The body of an 80 mm butterfly valve for water at 16 bar is clamped between pipe flanges 46 mm apart and carries the disc's two shafts, 13.92 mm across, on one line z through the pipe axis; 20,000 a year. Measured from that axis, it takes M16 flange bolts on a 160 mm circle at 22.5° to the stem and on 150 mm at 45°, a rubber lining (back at radius 44, sides 36 apart out to radius 56.5, two ribs, 10 to 14 off centre, out to 46.5), an ISO 5211 F04 actuator face at z = 142 with two M6 handle screws, an M6 shaft-retaining screw at z = 120, a 2 mm O-ring on the upper shaft at z = 133, and below the lower shaft's end at z = -61 a 16 mm toothed ring and a plug with a 17.6 mm bead. The shut disc pushes with 8 kN, the lever turns with 50 N·m, and the outside gets wet.

The shape is a ring with a long neck and four ears, which suits a sand casting in ductile iron; grey iron would be brittle where crooked bolting bends an ear. The mould parts across the pipe axis, with 1.5° draft to both sides and 2 mm of stock on machined faces.

The ring is 120 mm across, which leaves 13.5 mm over the liner's grooves and a hoop stress of only about 5.5 MPa. The ears are 11 mm thick. Their holes are cast 20.7 to 21 mm wide, so M16 bolts pass without drilling.

The neck is 27 mm round the 14 mm bore, a 6.5 mm wall, with a rib on each side. The shafts run in the iron with 0.08 mm play. Two of the four top flange holes are tapped M6 for the handle's parts, on a 5.3 mm core instead of the usual 5 mm, so that an actuator's M5 bolts still pass through all four. A 30 mm foot gives the lower shaft 17 mm of bearing and houses ring and plug.

CAD program (FreeCAD, mm):

```python
"""Body."""

from math import atan2, cos, degrees, radians, sin, sqrt, tan

import FreeCAD as App
import Part
from FreeCAD import Vector

FACE_TO_FACE = 46  # EN 558 series 20
BOLTS = ((160, 22.5), (150, 45))  # EN 1092 PN16 and PN6: circle, angle from the stem
RING_R, RING_EDGE, RIDGE_ROUND, CAST_DRAFT, CAST_ROUND, CAST_FILLET = 60, 0.6, 40, 1.5, 2, 3
EAR_HOLE, EAR_R, EAR_LEAN, SADDLE_R, WEB = 21, 15, 30, 6, 11
NECK_D, RIB_W, FOOT_D, FOOT_Z, FOOT_DRAFT = 27, 34, 30, 68, 3  # the foot is the round boss under the ring
WEDGE = (2, 59), (20, 63), (24.5, 50)  # inner end, crest and outer end of the low shoulders beside the neck
WEDGE_Y, WEDGE_ROUND, WEDGE_EDGE = 15, 4, 1.5
STOCK = 2  # on the casting's faces that are machined
FLANGE_D, FLANGE_CIRCLE, FLANGE_HOLE = 54, 42, 5.5  # ISO 5211 F04
FLANGE_Z, FLANGE_T, RECESS_D, RECESS_DEEP = 142, 7.5, 30, 3  # ISO 5211 F04 recess
BORE_R, TONGUE_Y, BED_EDGE = 44, 18, 0.4  # the liner's bed and its broken edge
GROOVE_R, GROOVE_Y, GROOVE_W = 46.5, 10, 4  # two grooves in the bore hold the liner
STEM_BORE, PLUG_BORE, PLUG_Z = 14, 16, -61
SCREW_Z = 120
CATCH_D, CATCH_Z, CATCH_W = 18, 2.5, 2  # groove for the plug's bead, from the foot's end
LINER_R = 56.5
CHAMFER = 0.8

O, X, Y, Z = Vector(0, 0, 0), Vector(1, 0, 0), Vector(0, 1, 0), Vector(0, 0, 1)


def slope(angle):
    return tan(radians(angle))


def polar(r, angle):
    return r * cos(radians(angle)), r * sin(radians(angle))


HALF = FACE_TO_FACE / 2
EARS = [polar(circle / 2, 90 - angle) for circle, angle in BOLTS]
FLANGE_HOLES = [polar(FLANGE_CIRCLE / 2, 45 + 90 * k) for k in range(4)]


def profile(points, rounds):
    """A face with its corners at the points; rounds gives the radius of a corner by its index."""
    corners = []
    for i, p in enumerate(points):
        if i in rounds:
            r = rounds[i]
            u = (points[i - 1] - p).normalize()
            v = (points[(i + 1) % len(points)] - p).normalize()
            half = u.getAngle(v) / 2
            inward = (u + v).normalize()
            reach = r / tan(half)
            corners.append([p + u * reach, p + inward * (r / sin(half) - r), p + v * reach])
        else:
            corners.append([p])
    edges = []
    for i, corner in enumerate(corners):
        edges.append(Part.LineSegment(corners[i - 1][-1], corner[0]).toShape())
        if len(corner) == 3:
            edges.append(Part.Arc(*corner).toShape())
    return Part.Face(Part.Wire(edges))


def turned(*points):
    """A solid of revolution about z, from (r, z) points."""
    corners = [Vector(r, 0, z) for r, z in points]
    return Part.Face(Part.makePolygon(corners + corners[:1])).revolve(O, Z, 360)


def blend(a, b, radius):
    """Two solids as one, with a fillet where they meet."""
    whole = a.fuse(b).removeSplitter().Solids[0]
    seam = a.section(b)
    edges = []
    for e in whole.Edges:
        if e.Degenerated:
            continue
        middle = e.valueAt((e.FirstParameter + e.LastParameter) / 2)
        if seam.distToShape(Part.Vertex(middle))[0] < 0.01:
            edges.append(e)
    return whole.makeFillet(radius, edges)


def cast_hole(r, y):
    """A hole of radius r at the casting's parting, which widens with the draft out to y on both sides."""
    end = r + y * slope(CAST_DRAFT)
    return turned((0, -y), (end, -y), (r, 0), (end, y), (0, y)).rotated(O, X, 90)


def web_outline(arcs, y):
    """The web's outline at y, drawn in by the draft.

    Each arc has its centre, its radius (negative if hollow) and the directions
    that the outline faces at its two ends. Straight lines join the arcs.
    """
    inset = abs(y) * slope(CAST_DRAFT)
    runs = []
    for (x, z), r, start, end in arcs:
        run = []
        for angle in (start, (start + end) / 2, end):
            u, v = polar(r - inset, angle)
            run.append(Vector(x + u, y, z + v))
        runs.append(run)
    edges = []
    for i, run in enumerate(runs):
        last = runs[i - 1][-1]
        if last.distanceToPoint(run[0]) > 1e-6:
            edges.append(Part.LineSegment(last, run[0]).toShape())
        edges.append(Part.Arc(*run).toShape())
    return Part.Wire(edges)


def web_casting():
    """The ears and the rib up to the flange."""
    (x0, z0), (x1, z1) = EARS
    x = RIB_W / 2 + SADDLE_R
    saddle = x, z0 + sqrt((EAR_R + SADDLE_R) ** 2 - (x0 - x) ** 2)
    meet = degrees(atan2(saddle[1] - z0, saddle[0] - x0))
    side = 90 + degrees(atan2(z1 - z0, x1 - x0))
    c, s = polar(1, EAR_LEAN)
    # the hollows between the ears lie inside the ring
    waist = (x1 * c - z1 * s + EAR_R + CAST_ROUND) / c, 0
    crotch = 0, -(z0 * s - x0 * c + EAR_R + CAST_ROUND) / s
    right = [
        ((RIB_W / 2 - CAST_FILLET, FLANGE_Z - 1 - CAST_FILLET), CAST_FILLET, 90, 0),
        (saddle, -SADDLE_R, 0, meet),
        ((x0, z0), EAR_R, meet, side),
        ((x1, z1), EAR_R, side, -EAR_LEAN),
        (waist, -CAST_ROUND, -EAR_LEAN, EAR_LEAN),
        ((x1, -z1), EAR_R, EAR_LEAN, -side),
        ((x0, -z0), EAR_R, -side, EAR_LEAN - 180),
    ]
    left = [((-px, pz), r, 180 - end, 180 - start) for (px, pz), r, start, end in right[::-1]]
    arcs = right + [(crotch, -CAST_ROUND, EAR_LEAN - 180, -EAR_LEAN)] + left

    web = Part.makeLoft([web_outline(arcs, 0), web_outline(arcs, -WEB / 2)], True, True)
    web = web.makeFillet(CAST_ROUND, [e for e in web.Edges if e.CenterOfMass.y < -WEB / 2 + 0.01])
    return web.fuse(web.mirror(O, Y)).removeSplitter().Solids[0]


def body_casting():
    """Ring, shoulders, neck, foot and ears as cast, drafted from the parting at y = 0."""
    under, r = FLANGE_Z - FLANGE_T, NECK_D / 2

    # shoulders, arched along the pipe, so that they sink toward the ring
    points = [Vector(x, y, 0) for x, y in (*WEDGE, (WEDGE[0][0], BORE_R))]
    shoulder = profile(points, {1: WEDGE_ROUND}).revolve(O, X, 180)
    shoulder = shoulder.common(Part.makeBox(2 * RING_R, 2 * WEDGE_Y, 2 * FLANGE_Z, Vector(-RING_R, -WEDGE_Y, -FLANGE_Z))).Solids[0]
    edges = [e for e in shoulder.Edges if abs(abs(e.CenterOfMass.y) - WEDGE_Y) < 1e-4 and e.CenterOfMass.Length > LINER_R]
    shoulder = shoulder.makeFillet(WEDGE_EDGE, edges)
    shoulders = Part.Compound([shoulder, shoulder.mirror(O, X)])

    # foot, neck and top flange
    rim, top = FLANGE_D / 2 + STOCK, FLANGE_Z + STOCK
    points = [(0, -FOOT_Z), (FOOT_D / 2, FOOT_D / 2 * slope(FOOT_DRAFT) - FOOT_Z), (FOOT_D / 2, -BORE_R), (r, 0), (r, under - 1), (rim, under), (rim, top - 0.8), (0, top + 0.4)]
    column = profile([Vector(x, 0, z) for x, z in points], {1: CAST_FILLET, 4: CAST_FILLET}).revolve(O, Z, 360)

    end, y = RING_R - STOCK * slope(CAST_DRAFT), HALF + STOCK
    points = [(0, -y), (end, -y), (RING_R + HALF * slope(CAST_DRAFT), 0), (end, y), (0, y)]
    ring = profile([Vector(px, py, 0) for px, py in points], {2: RIDGE_ROUND}).revolve(O, Y, 360)

    casting = blend(ring, shoulders, CAST_FILLET)
    casting = blend(casting, column, CAST_FILLET)
    casting = blend(casting, web_casting(), CAST_ROUND)
    casting = casting.cut(cast_hole(BORE_R - STOCK, FACE_TO_FACE))
    hole = cast_hole((EAR_HOLE - WEB * slope(CAST_DRAFT)) / 2, WEB)
    return casting.cut([hole.translated(Vector(x * i, 0, z * k)) for x, z in EARS for i in (1, -1) for k in (1, -1)])


def liner_bed(y):
    """(r, y) of the grooved tongue that the liner wraps, out to y on both sides."""
    side = [(BORE_R, GROOVE_Y), (GROOVE_R, GROOVE_Y), (GROOVE_R, GROOVE_Y + GROOVE_W), (BORE_R, GROOVE_Y + GROOVE_W), (BORE_R, TONGUE_Y - RING_EDGE), (BORE_R + RING_EDGE, TONGUE_Y), (LINER_R, TONGUE_Y), (LINER_R, y)]
    return [(r, -y) for r, y in side[::-1]] + side


body = body_casting()
face = [(LINER_R + BED_EDGE, HALF), (RING_R - RING_EDGE, HALF), (RING_R + 1, HALF - RING_EDGE - 1), (RING_R + 1, FACE_TO_FACE), (0, FACE_TO_FACE)]
body = body.cut(turned(*[(r, -y) for r, y in face[::-1]], *liner_bed(HALF - BED_EDGE), *face).rotated(O, X, 90))
rim, low, high = FLANGE_D / 2, FLANGE_Z - FLANGE_T - 1, FLANGE_Z + 2 * STOCK
body = body.cut(turned((0, FLANGE_Z), (rim, FLANGE_Z), (rim, low), (FLANGE_D, low), (FLANGE_D, high), (0, high)))
body = body.cut(Part.makeCylinder(STEM_BORE / 2, 4 * FLANGE_Z, Vector(0, 0, -2 * FLANGE_Z)))

recess_z = FLANGE_Z - RECESS_DEEP
body = body.cut(Part.makeCylinder(RECESS_D / 2, RECESS_DEEP, Vector(0, 0, recess_z)))
# lead-in for the O-ring
lead_r = STEM_BORE / 2 + CHAMFER
body = body.cut(Part.makeCone(lead_r, lead_r - 3 * slope(30), 3, Vector(0, 0, recess_z), -Z))
for x, y in FLANGE_HOLES[1::2]:
    body = body.cut(Part.makeCylinder(FLANGE_HOLE / 2, FLANGE_T + 2, Vector(x, y, FLANGE_Z), -Z))
for x, y in FLANGE_HOLES[::2]:  # M6 for the handle screws, on a 5.3 core
    body = body.cut(Part.makeCylinder(3, FLANGE_T + 2, Vector(x, y, FLANGE_Z), -Z))

body = body.cut(Part.makeCylinder(PLUG_BORE / 2, PLUG_Z + FOOT_Z + 2, Vector(0, 0, -FOOT_Z - 2)))
body = body.cut(Part.makeCylinder(CATCH_D / 2, CATCH_W, Vector(0, 0, CATCH_Z - FOOT_Z)))
# M6 for the shaft screw
body = body.cut(Part.makeCylinder(3, NECK_D, Vector(0, 0, SCREW_Z), Y))

result = body.removeSplitter()
Part.show(result)
```
